A solar toy car rides on two side rails that a child builds from short pieces, overlapped end to end and flush, 4.5 mm thick throughout; this is the repeating piece, and 800,000 are needed a year. Measured from its centre, it has 4 mm holes at −17, 0 and +17 mm along the rail, in pairs 2.75 mm above and below the middle line; at each end pair it can overlap the next piece, which has the same joint turned over, and a 3.9 mm pin with crush ribs closes one of the holes there. Plastic journals of 3.78 mm turn in other holes, and where pieces overlap they stop 0.3 mm short of the rail's mid-plane, while the rail carries up to 15 N mm of bending (half of a 1.2 N car, in the middle of a 102 mm wheelbase).

The joint decides this piece. A half lap, 2.25 mm thick on each side, keeps the rail flush, but one pin alone would let it hinge. Two keys at each tip, 1 mm long and 0.7 deep, hook into notches at the other piece's root, with 0.1 mm of play. They stand 11.1 mm apart, so 15 N mm puts only 1.4 N on them.

A height of 12.5 mm leaves 1.5 mm of plastic outside the holes. At a lap, through both holes, the stress is 15 × 6.25 / 206 = 0.5 MPa, so ABS is ample.

It is injection moulded and parted at the plane of the laps, where both halves of the tool meet without slides. Between one end pair and the middle pair, pockets 1.7 mm deep from both faces leave a 1.1 mm web with 1.2 mm ribs. The other stretch is solid and may sink a little. Outer edges are rounded by 0.4 mm for small hands.

The part in FreeCAD (millimetres):

```python
"""Rail link. Three pairs of holes, a hooked half lap at each end, and a ribbed pocket in both faces."""

import math
import FreeCAD as App
import Part
from FreeCAD import Vector

PITCH, ROW, HOLE = 17, 5.5, 4  # along a rail, between the holes of a pair, diameter
LEAD_IN = 0.3
DRAFT = 1
RAIL_T = 4.5
RAIL_H = 12.5
LAP, LAP_GAP = 3.3, 0.1  # from a link's end hole to its end; play at the butt and at the keys
LAP_KEY = (1, 1.4, 0.7)  # length, height and depth of the keys that hook a lap together
EDGE_R = 0.4
RAIL_POCKET_X, RAIL_POCKET, RAIL_RIB = -7.7, (8.7, 2.5, 1.7), 1.2
SIDES = (-1, 1)
X, Y, Z = Vector(1, 0, 0), Vector(0, 1, 0), Vector(0, 0, 1)


def outline(*points):
    return Part.Face(Part.makePolygon([*points, points[0]]))


def turned(*points):
    """A solid of revolution about z from (radius, z) points."""
    return outline(*[Vector(r, 0, z) for r, z in points]).revolve(Vector(), Z, 360)


def drafted(length, width, radius, height, angle=DRAFT):
    """A prism with rounded corners that rises from z = 0, and narrows on its way."""
    inset = height * math.tan(math.radians(angle))
    x, y = length / 2, width / 2
    along = outline(
        Vector(-x, radius - y, 0),
        Vector(x, radius - y, 0),
        Vector(x - inset, radius - y, height),
        Vector(inset - x, radius - y, height),
    ).extrude(Vector(0, width - 2 * radius, 0))
    across = outline(
        Vector(radius - x, -y, 0),
        Vector(radius - x, y, 0),
        Vector(radius - x, y - inset, height),
        Vector(radius - x, inset - y, height),
    ).extrude(Vector(length - 2 * radius, 0, 0))
    corners = []
    for turn, sx, sy in ((0, 1, 1), (90, -1, 1), (180, -1, -1), (270, 1, -1)):
        corner = Part.makeCone(radius, radius - inset, height, Vector(), Z, 90)
        corner.rotate(Vector(), Z, turn)
        corner.translate(Vector(sx * (x - radius), sy * (y - radius), 0))
        corners.append(corner)
    return along.multiFuse([across, *corners]).removeSplitter()


def bore(diameter, bottom, top, plain=None):
    """The room of a hole with a lead-in at each end, but for the end at z = plain: a floor, a catch, or a mouth in the mould's parting."""
    r = diameter / 2
    lower = [(r, bottom)] if bottom == plain else [(r + LEAD_IN, bottom), (r, bottom + LEAD_IN)]
    upper = [(r, top)] if top == plain else [(r, top - LEAD_IN), (r + LEAD_IN, top)]
    return turned((0, bottom), *lower, *upper, (0, top))


def pocket(x, y, length, width, start, depth):
    """The room of a drafted pocket from z = start; with a negative depth it goes down."""
    wires = []
    for inset, z in ((0, start), (abs(depth) * math.tan(math.radians(DRAFT)), start + depth)):
        dx, dy = length / 2 - inset, width / 2 - inset
        wires.append(Part.makePolygon([
            Vector(x - dx, y - dy, z),
            Vector(x + dx, y - dy, z),
            Vector(x + dx, y + dy, z),
            Vector(x - dx, y + dy, z),
            Vector(x - dx, y - dy, z),
        ]))
    return Part.makeLoft(wires, True, True)


LINK_LAPS = (
    App.Placement(Vector(-PITCH, 0, 0), App.Rotation(Z, 180)),
    App.Placement(Vector(PITCH, 0, 0), App.Rotation(X, 180)),
)


def lap_keys():
    """At the corners of a lap's tip, which points along +x. They hook into the other lap and carry the rail's bending"""
    key = Part.makeBox(*LAP_KEY, Vector(LAP - LAP_KEY[0], RAIL_H / 2 - LAP_KEY[1], 0))
    corner = [
        e for e in key.Edges
        if abs(e.CenterOfMass.x - LAP) < 1e-4 and abs(e.CenterOfMass.y - RAIL_H / 2) < 1e-4
    ]
    key = key.makeFillet(2 * EDGE_R, corner)
    return [key, key.mirror(Vector(), Y)]


def lap_notches():
    """The room for the other lap's keys, at this one's root"""
    size = (LAP_KEY[0] + 2 * LAP_GAP, LAP_KEY[1] + 2 * LAP_GAP, LAP_KEY[2] + LAP_GAP)
    notches = []
    for side in SIDES:
        x, y = LAP_KEY[0] / 2 - LAP, side * (RAIL_H - LAP_KEY[1]) / 2
        notches.append(Part.makeBox(*size, Vector(x - size[0] / 2, y - size[1] / 2, -size[2])))
    return notches


length, half = 2 * (PITCH + LAP), RAIL_T / 2
step = 2 * LAP + LAP_GAP

upper = drafted(length - step, RAIL_H, 2 * EDGE_R, half)
upper = upper.makeFillet(EDGE_R, [e for e in upper.Edges if abs(e.CenterOfMass.z - half) < 1e-4])
upper.translate(Vector(step / 2, 0, 0))
link = upper.fuse(upper.rotated(Vector(), Y, 180)).removeSplitter()

for side in SIDES:
    for row in (-1, 0, 1):
        y = row * (RAIL_POCKET[1] + RAIL_RIB)
        link = link.cut(pocket(RAIL_POCKET_X, y, *RAIL_POCKET[:2], side * half, -side * RAIL_POCKET[2]))
    width = 3 * RAIL_POCKET[1] + 2 * RAIL_RIB
    bottom = half - 0.5 if side > 0 else -half
    corner = Vector(RAIL_POCKET_X - RAIL_POCKET[0] / 2, -width / 2, bottom)
    link = link.cut(Part.makeBox(RAIL_POCKET[0], width, 0.5, corner))

for x, bottom, top in ((-PITCH, -half, 0), (0, -half, half), (PITCH, 0, half)):
    for side in SIDES:
        link = link.cut(bore(HOLE, bottom, top, plain=0).translated(Vector(x, side * ROW / 2, 0)))

for lap in LINK_LAPS:
    link = link.multiFuse([key.transformed(lap.toMatrix()) for key in lap_keys()])
    for notch in lap_notches():
        link = link.cut(notch.transformed(lap.toMatrix()))

result = link.removeSplitter()
Part.show(result)
```
